Behind a 2.2 kW gas burner in a plywood drawer, a wall must keep the flame's heat from the water canisters. Datum: x from the drawer's middle, y rearwards from the rear ends of the stove's side shields, z from the top of the drawer's floor.

- The burner's centre is at y = -83.
- Drawer sides: inner faces at x = ±265.7, M5 bolts at y = 22, z = 60 and 275. The wood between the shields and this wall must be covered too.
- Floor: M5 bolts at x = ±100, y = 95.
- Between the sides, stove clamps reach back to y = 73 and canisters begin at y = 129.
- The wall carries the rear hinge of a worktop: M5 axis at x = 190, z = 320.5. The worktop's eye begins at y = 82, with a 1 mm washer before it. Pull: up to 66 N upwards.
- The sides' top edge is at z = 313.
- 300 a year; steam and spilt water.

Heat rules out wood, so this is one piece of 2 mm aluminium 5052-H32, laser-cut, folded and powder-coated. The web stands at y = 79 to 81, between clamps and canisters and 162 mm from the burner's centre.

Two wings fold forwards along the drawer's sides and end 2 mm from the shields, so the wood there is covered. They also take the side bolts. Flanges at bottom and top fold the other way, 26 mm deep from the web's front: the lower one is bolted to the floor, the upper one stiffens the rim and ends level with the sides. Corner reliefs of 5 mm keep the bends apart.

At the hinge the top flange is cut away and the web runs up into an ear with a 7 mm radius. The worktop's 2 mm eye pulls it upwards with 66 N, 3 mm behind the ear's middle. Beside the 5.5 mm hole that makes 66 / (8.5 × 2) = 4 MPa of tension and, if the ear takes the whole moment, 198 N·mm / 5.7 mm³ = 35 MPa of bending. Together, 39 MPa is far below the alloy's yield of about 190 MPa.

CAD program (OpenSCAD, mm):

```openscad
// Drawer divider.
//
// x is the brief's; the brief's y = 0 lies at y = 311 here, and its z = 0 at z = 35.

$fn = 96;

PLY = 15;
FLOOR_T = 9;
SILL_T = 25;
THIN = 2;
THICK = 3;
M5_HOLE = 5.5;
BOX_X = 327;
BAY_X = BOX_X - THICK;
SILL_X = BAY_X - SILL_T;
SLIDE_GAP = 19.3;
SLIDE_SEAT = 1;
DRAWER_X = SILL_X + SLIDE_SEAT - SLIDE_GAP;  // outer face of the drawer's side
INSIDE_X = DRAWER_X - PLY;
DRAWER_Y0 = 5;
DRAWER_Z1 = 346;
FLOOR_Z = 26;
FLOOR_SCREW_XS = [-100, 100];
FLOOR_TOP = FLOOR_Z + FLOOR_T;
RIM_Z = DRAWER_Z1 + THIN;
DIVIDER_Y = 390;
DIVIDER_FLANGE = 26;
DIVIDER_FIX_Y = 333;
DIVIDER_FOOT_Y = 406;
CROSS_SCREW_ZS = [95, 310];
CHEEK_L = 306;
LID_H = 15;
HINGE_X = 190;
HINGE_R = 7;
HINGE_Z = RIM_Z + LID_H / 2;

lip = DIVIDER_Y + DIVIDER_FLANGE;
wing = DRAWER_Y0 + CHEEK_L + THIN;
side = INSIDE_X - THIN / 2;
relief = 2 * THIN;
low = FLOOR_TOP + THIN / 2;
high = DRAWER_Z1 + THIN / 2;
eps = 0.01;

// A rectangle on the x axis, with its two lower corners rounded.
module tray(w, d, r) {
    hull() {
        for (x = [r - w / 2, w / 2 - r])
            translate([x, r]) circle(r);
        translate([-w / 2, r]) square([w, d - r]);
    }
}

// Section of a bent sheet: a web on the x axis and a leg up at each end.
module channel(w, d) {
    difference() {
        tray(w, d, 2 * THIN);
        translate([0, THIN]) tray(w - 2 * THIN, d - THIN + eps, THIN);
    }
}

// web with a wing along each side of the drawer
module wings() {
    translate([0, DIVIDER_Y + THIN, low + relief])
        linear_extrude(high - low - 2 * relief)
            mirror([0, 1]) channel(2 * INSIDE_X, DIVIDER_Y + THIN - wing);
}

// web with a flange at the floor and at the rim
module flanges() {
    translate([0, DIVIDER_Y, (FLOOR_TOP + RIM_Z) / 2])
        rotate([0, -90, 0])
            linear_extrude(2 * (side - relief), center = true)
                channel(RIM_Z - FLOOR_TOP, lip - DIVIDER_Y);
}

// ear with one of the worktop's hinge eyes
module ear() {
    foot = HINGE_Z - (high - relief) + eps;
    translate([HINGE_X, DIVIDER_Y + THIN, HINGE_Z])
        rotate([90, 0, 0])
            linear_extrude(THIN)
                difference() {
                    union() {
                        circle(HINGE_R);
                        translate([-HINGE_R, -foot]) square([2 * HINGE_R, foot]);
                    }
                    circle(d = M5_HOLE);
                }
}

module cross_holes() {
    for (z = CROSS_SCREW_ZS)
        translate([0, DIVIDER_FIX_Y, z])
            rotate([0, 90, 0])
                cylinder(h = 2 * (INSIDE_X + eps), d = M5_HOLE, center = true);
}

module floor_holes() {
    for (x = FLOOR_SCREW_XS)
        translate([x, DIVIDER_FOOT_Y, FLOOR_TOP - eps])
            cylinder(h = THIN + 2 * eps, d = M5_HOLE);
}

// gap in the rim flange around the ear
module rim_gap() {
    x0 = HINGE_X - HINGE_R - relief;
    translate([x0, DIVIDER_Y - eps, high - relief])
        cube([INSIDE_X - x0, lip - DIVIDER_Y + 2 * eps, RIM_Z - high + relief + eps]);
}

difference() {
    union() {
        difference() {
            union() {
                wings();
                flanges();
            }
            rim_gap();
        }
        ear();
    }
    cross_holes();
    floor_holes();
}
```
